A rover's wheel motor hangs beside and below the body on this mount, of which 12 are needed a year. Take x outward from the body's side wall, y toward the motor's nose and z up from the motor's top face, in mm: the motor has M2.5 threads 3 deep at x 19 and 31, y ±12, and its axle lies at y 16, z −14.25; the wall has M3 threads at y ±9, z 12 and 26, and an upright groove 4.6 wide and 1.5 deep at y 0; the body's underside is at z 4.75. The wheel's middle is at x 36.5, and its rim, 72 in inner radius, surrounds the mount from x 22 outward. The ground, 98 below the datum, pushes up with 65 N and sideways with 15 N, and a jam adds 2.3 N m about the axle.

The load sits well out from the wall and far below it, so the leg needs height to brace against. Two tapering webs, 6 mm thick, rise 51.5 mm up the wall. Pivoting on their tops, the lower screws share (65 × 40.5 + 15 × 150) / 39.5 = 124 N, about 62 N each. The webs slope inward as they rise, which keeps them inside the wheel's rim.

An 8 mm ledge reaches under the body and takes the upward push directly, instead of leaving it to the screws. The four wall screws hold the leg fore and aft. The key guides it into place and only backs them up, since it has 0.3 mm of play a side in the wall's groove and the screws have 0.2 mm in their holes.

It is printed in PETG, foot down. The webs' triangular windows have steep roofs and need no support. The foot is 4.75 mm thick, with 0.5 mm seats under the screw heads, so M2.5 × 8 screws enter the motor by 2.75 mm and stop short of the thread's end.

The model, in CadQuery:

```python
"""Leg. For the rear left and front right wheels: the wall lies on x = 0, the servo under z = 0, its nose toward +y."""

import cadquery as cq

CASE_CLEAR = 3
M3_CLEAR = 3.4
LEAD_IN = 0.4
AXLE_Y, AXLE_Z = 123, 84
SERVO_W = 28.5
SERVO_X = 104  # the case's outer face
SERVO_HOLES = [(along, deep) for along in (4, 28) for deep in (11, 23)]  # from the axle, from the outer face
TUB_W = 124
TUB_Z = 103
LEG_Y, LEG_Z = AXLE_Y - 16, AXLE_Z + SERVO_W / 2
FOOT_T, FOOT_W, LEDGE = TUB_Z - LEG_Z, 35, 8
FOOT_SEAT = (6.5, 0.5)  # under each screw's head, so that its tip stops short of the thread's end
WEB_T, WEB_PITCH, WEB_H, WEB_W = 6, 36, 51.5, 30
WEB_CREST, WEB_KNEE = 4, 18
WINDOW = [(8.5, 11), (25, 11), (8.5, 32.5)]
BACK_T, BACK_H = 4, 32
LEG_SCREWS, LEG_SCREW_Z = (18, 14), 19
KEY_W, KEY_T = 4, 1.2
TOE_L, TOE_LIP, TOE_FROM = 6, 2, 11
UP = (True, True, False)


def foot_screw_places():
    return [(SERVO_X - deep - TUB_W / 2, AXLE_Y - along - LEG_Y) for along, deep in SERVO_HOLES]


length = WEB_PITCH + WEB_T
leg = cq.Workplane("XY", origin=((FOOT_W - LEDGE) / 2, 0, 0)).box(FOOT_W + LEDGE, length, FOOT_T, centered=UP)

web = (
    cq.Workplane("XZ")
    .polyline([(0, 0), (WEB_W, 0), (WEB_W, WEB_KNEE), (WEB_CREST, WEB_H), (0, WEB_H)])
    .close()
    .polyline(WINDOW)
    .close()
    .extrude(WEB_T / 2, both=True)
    .edges("|Y")
    .edges(cq.selectors.BoxSelector((1, -WEB_T, 1), (WEB_W + 1, WEB_T, WEB_H + 1)))
    .fillet(1)
)
for side in (-1, 1):
    leg = leg.union(web.translate((0, side * WEB_PITCH / 2, 0)))

leg = leg.union(cq.Workplane("XY", origin=(BACK_T / 2, 0, 0)).box(BACK_T, WEB_PITCH, BACK_H, centered=UP))

# key, which runs in a groove of the wall
key = (
    cq.Workplane("XY")
    .polyline([(-KEY_T, LEAD_IN - KEY_W / 2), (0, -KEY_W / 2), (0, KEY_W / 2), (-KEY_T, KEY_W / 2 - LEAD_IN)])
    .close()
    .extrude(BACK_H)
)
leg = leg.union(key)

# toe over the servo's nose
y = length / 2
toe = (
    cq.Workplane("YZ", origin=(TOE_FROM, 0, 0))
    .polyline([(y, 0), (y + TOE_L, 0), (y + TOE_L, TOE_LIP), (y + TOE_L - 1.5, TOE_LIP), (y, WINDOW[0][1])])
    .close()
    .extrude(WEB_W - TOE_FROM)
)
leg = leg.union(toe)

foot_screws = cq.Workplane("XY").pushPoints(foot_screw_places())
seats = foot_screws.circle(FOOT_SEAT[0] / 2).extrude(FOOT_SEAT[1]).translate((0, 0, FOOT_T))
foot_holes = (
    cq.Workplane("XY").pushPoints(foot_screw_places()).circle(CASE_CLEAR / 2).extrude(2 * FOOT_T)
)
leg_holes = (
    cq.Workplane("YZ", origin=(0, 0, LEG_SCREW_Z)).rarray(*LEG_SCREWS, 2, 2).circle(M3_CLEAR / 2).extrude(BACK_T)
)
leg = leg.union(seats).cut(foot_holes).cut(leg_holes)

result = leg
```
